This is the upper shell of a robotic mower's front bumper, which meets trees and walls at 0.5 m/s. It rides on a central slider 56 mm wide and 14 mm thick, with an upright 9.7 mm hole; that hole at the slider's middle plane is the datum. The shell rocks 3.6° each way about it, and the slider's rounded nose, 13.2 mm ahead, must push on its front wall. Two guide straps, 29 mm high and centred 3 mm below the datum, swing on posts of the lower shell 21 mm behind it and 168 mm to each side; those posts end 1.3 mm below it. The lower shell joins 21 mm below. The hood's edge hangs 33 mm above, and a bellows begins 15 mm behind, held between two beads that stand 2 mm proud round the slider, the first from 13.8 mm behind. Springs push back with up to 138 N. It stands in full sun, and 3,000 are made a year.

Sunlight and knocks decide the material: ASA keeps its colour and toughness outdoors without paint.

The shell is a shallow bow about 381 mm wide over its rounded corners, about 28 mm deep in the middle and 47 mm high, open below, with walls of 2.5 mm. Its top is 26 mm above the datum, which leaves 7 mm under the hood. Notches in the back wall let slider and straps in, and the parting line steps up round them.

The pivot is an 8.4 mm boss through the slider's hole. It ends 0.2 mm below the slider, so a screw and washer hold the shell without clamping it. A cross of ribs stays the boss and rests on the slider. Two more bosses take the screws that come up through the strap posts. Six ribs, 19.5 mm deep, stiffen the long walls between.

The slider's nose must meet the front wall before the boss meets its hole. A plain wall would leave 0.6 mm ahead of the nose, and a 9 mm boss would have only 0.16 mm of play at the top of its hole, so the boss would take the knocks. The wall therefore has a pad inside, 0.4 mm thick and 12 mm wide at the roof, which runs down to 3 mm below the datum. It leaves 0.2 mm, because the nose reaches 0.16 mm further at full rock. The 8.4 mm boss, twice as thick as its screw, has 0.46 mm of play, so the nose pushes first.

The model, in FreeCAD:

```python
"""Bumper bar. x runs to the rear from the mower's drive axle and z up from the lawn; the datum, the slider's hole, lies at (-441, 0, 138)."""

import math
import FreeCAD as App
import Part
from FreeCAD import Vector

SKIN = 2.5
DRAFT = 1
PILOT = {2.9: 2.3, 3.5: 2.7, 4.2: 3.3}  # holes for tapping screws
BUMPER_Z = 138
BAR_PLAN = [(-474, 0, 700), (-434, 184, 9), (-405, 193, 5), (-443, 0, 720), (-405, -193, 5), (-434, -184, 9)]
BAR_SEAM = 117
BAR_TOP = 164
BAR_SCREW = (-420, 168)
STRAP_Z = 135
STRAP_H = 29
SLIDER_H = 14
BAR_PIVOT = -441
BEAD_H = 2
SIDES = (-1, 1)


def mirrored(half):
    return half + [(x, -y, *rest) for x, y, *rest in reversed(half)]


def oblong(x0, x1, y0, y1, r=0):
    return [(x0, y0, r), (x1, y0, r), (x1, y1, r), (x0, y1, r)]


def outline_edges(corners, grow, z):
    points = [Vector(x, y, z) for x, y, _ in corners]
    hand = math.copysign(1, sum(a.cross(b).z for a, b in zip(points, points[1:] + points[:1])))
    bends = []
    for k, (p, (_, _, r)) in enumerate(zip(points, corners)):
        u = (p - points[k - 1]).normalize()
        v = (points[(k + 1) % len(points)] - p).normalize()
        turn = math.atan2(u.cross(v).z, u.dot(v))
        p = p + Vector(u.y + v.y, -u.x - v.x, 0) * (hand * grow / (1 + u.dot(v)))
        r = r and max(r + grow * math.copysign(1, turn * hand), 0.4)
        reach = r * math.tan(abs(turn) / 2)
        middle = p + (v - u).normalize() * (r * (1 / math.cos(turn / 2) - 1)) if r else None
        bends.append((p - u * reach, middle, p + v * reach))
    edges = []
    for (a, middle, b), (onward, _, _) in zip(bends, bends[1:] + bends[:1]):
        if middle is not None:
            edges.append(Part.Arc(a, middle, b).toShape())
        edges.append(Part.LineSegment(b, onward).toShape())
    return edges


def drafted(corners, z0, z1, draft=DRAFT, grow=0.0, past=0.0, edge=0.0):
    """A prism with that outline at z0, which leans in toward z1, runs on past z0, and has its edge at z1 rounded."""
    lean, way = math.tan(math.radians(draft)), math.copysign(1, z1 - z0)
    foot = outline_edges(corners, grow + past * lean, z0 - way * past)
    head = outline_edges(corners, grow - abs(z1 - z0) * lean, z1)
    faces = [Part.Face(Part.Wire(foot)), Part.Face(Part.Wire(head))]
    for a, b in zip(foot, head):
        if isinstance(a.Curve, Part.Circle):
            faces += Part.makeLoft([Part.Wire([a]), Part.Wire([b])], False, True).Faces
        else:
            (a0, a1), (b0, b1) = [[v.Point for v in e.Vertexes] for e in (a, b)]
            faces.append(Part.Face(Part.makePolygon([a0, a1, b1, b0, a0])))
    solid = Part.Solid(Part.Shell(faces))
    if edge > 0:
        solid = solid.makeFillet(edge, [e for e in solid.Edges if abs(e.CenterOfMass.z - z1) < 1e-4])
    return solid


def post(x, y, z0, z1, d, draft=DRAFT):
    """A round boss or pin of diameter d at z1, which widens toward z0."""
    length = abs(z1 - z0)
    return Part.makeCone(d / 2 + length * math.tan(math.radians(draft)), d / 2, length, Vector(x, y, z0), Vector(0, 0, math.copysign(1, z1 - z0)))


def pilot(x, y, mouth, floor, screw):
    """The cored hole of a tapping screw; it narrows from its mouth."""
    return post(x, y, floor, mouth + math.copysign(0.5, mouth - floor), PILOT[screw], -0.6)


def screw_bosses(part, spots):
    """Adds bosses (x, y, z0, z1, screw, under) with their pilot holes; a tall one is cored out from under, the wall's far face."""
    bosses, holes = [], []
    for x, y, z0, z1, screw, under in spots:
        way, deep = math.copysign(1, z1 - z0), min(abs(z1 - z0), 31 if under is None else 4 * screw + 1)
        bosses.append(post(x, y, z0 - way * 0.5, z1, 2 * screw + 0.6, 0.75))
        holes.append(pilot(x, y, z1, z1 - way * deep, screw))
        if under is not None:
            holes.append(post(x, y, under - way, z1 - way * (deep + 2), 2 * screw - 3.6, 0.75))
    return part.fuse(bosses).cut(holes)


def bar_body(inset=0.0):
    return drafted(BAR_PLAN, BAR_SEAM, BAR_TOP - inset, 1, -inset, inset, 3.6 - inset)


def bar_notches():
    """Ways for the slider and the straps through the bar's back wall."""
    top = STRAP_Z + STRAP_H / 2 + 0.5
    return [drafted(oblong(-434, -420, -32, 32), BAR_SEAM - 1, BUMPER_Z + SLIDER_H / 2 + BEAD_H + 0.6)] + [drafted(oblong(-416, -400, s * 161, s * 186), BAR_SEAM - 1, top) for s in SIDES]


PIVOT_FOOT = BUMPER_Z - SLIDER_H / 2 - 0.2
PIVOT_D = 8.4  # slim enough that the slider's nose meets its pad before the boss meets its hole

bar = bar_body().cut(bar_body(SKIN)).cut(bar_notches())
core = bar_body(1)
bar = bar.fuse([drafted(oblong(-462, -415, y - 0.9, y + 0.9), BAR_TOP - 1, BAR_TOP - 22, 0.5).common(core) for y in (-125, -85, -45, 45, 85, 125)])  # ribs
cross = (oblong(-462, -425, -1, 1), oblong(BAR_PIVOT - 1, BAR_PIVOT + 1, -45, 45))  # it stays the pivot, and rests on the slider
bar = bar.fuse([drafted(plan, BAR_TOP - 1, BUMPER_Z + SLIDER_H / 2 + 0.2, 0.5).common(core) for plan in cross])
bar = bar.fuse(drafted(oblong(-456, -453.97, -6, 6), BAR_TOP - 2, BUMPER_Z - 3))  # pad for the slider's nose, 0.4 proud of the front wall and parallel to it
bar = bar.fuse(post(BAR_PIVOT, 0, BAR_TOP - 2, PIVOT_FOOT, PIVOT_D, 0.75))
bar = screw_bosses(bar, mirrored([(*BAR_SCREW, BAR_TOP - SKIN, STRAP_Z + 1.7, 4.2, None)]))
bar = bar.cut(pilot(BAR_PIVOT, 0, PIVOT_FOOT, BAR_TOP - SKIN, 4.2))

result = bar.removeSplitter()
Part.show(result)
```
